The front panel of a parts washer tilts forward through 90 degrees on two short axles, one at each lower corner. Design that axle; with 3,000 machines a year we need 6,000.

It passes through three layers. Counted from the inner face of the panel's side flange, they are:
- the flange, 0 to 1 mm, hole 6.2 mm;
- a loose nylon washer for M6, 1.6 mm thick, in a 2 mm gap;
- the fixed jamb, 3 to 4.5 mm, hole 6.2 mm.

There is free space on both outer sides, but the axle has to go in from the panel's side. It must be removable with hand tools, and must not work loose as the panel swings.

The worst load comes when someone leans on the edge of the open panel: take 110 N across each axle. Cleaner gets spilt here during filling.

The holes ask for a 6 mm shank, which turns in them with 0.2 mm of play. Strength is no concern. From the middle of the flange to the middle of the jamb is 3.25 mm, so 110 N bends the shank with 110 x 3.25 / 21.2 = 17 MPa.

A head 10 mm across and 2 mm high stops the axle on the panel's side. Beyond the jamb, a groove of 5 mm diameter takes a standard E-clip. Unlike a nut, the clip can't unscrew as the panel swings, and it pulls off with pliers. The groove begins 4.7 mm under the head, which leaves 0.2 mm of end play over the 4.5 mm stack, so the panel doesn't bind.

The part is turned from 304 bar and passivated. A coat would soon rub off in the holes, and spilt cleaner would then rust plain steel.

CAD program (build123d, mm):

```python
"""Door axle. Origin: under its head, on the inside of the door's flange."""

from build123d import *

FRAME_SHEET = 1.5  # thickness of the fixed jamb
EDGE = 0.3  # chamfer on turned pieces
WIDTH = 770
HALF = WIDTH / 2
AXLE_CLIP = (5, 11, 0.7)
CLIP_PLAY = 0.05
SUPPORT_FRONT = 63
DOOR_W = 638
AXLE_D = 6
AXLE_HEAD = 10
AXLE_HEAD_H = 2
AXLE_GRIP = HALF - SUPPORT_FRONT + FRAME_SHEET - DOOR_W / 2 + 0.2


def turned(profile, mode=Mode.ADD):
    """A profile of (r, z) revolved about z."""
    with BuildSketch(Plane.XZ) as half:
        with BuildLine():
            Polyline(*profile, close=True)
        make_face()
    revolve(half.sketch, Axis.Z, mode=mode)


def clipped_end(d, z, clip):
    """Profile of a journal's end, with the groove for an E-clip at z."""
    r, root, land = d / 2, clip[0] / 2, z + clip[2] + CLIP_PLAY
    return [(r, z), (root, z), (root, land), (r, land), (r, land + 1.5), (r - 0.5, land + 2), (0, land + 2)]


head = AXLE_HEAD / 2
with BuildPart() as axle:
    turned([(0, -AXLE_HEAD_H), (head - EDGE, -AXLE_HEAD_H), (head, EDGE - AXLE_HEAD_H), (head, -EDGE), (head - EDGE, 0), (AXLE_D / 2, 0),
            *clipped_end(AXLE_D, AXLE_GRIP, AXLE_CLIP)])

result = axle.part
```
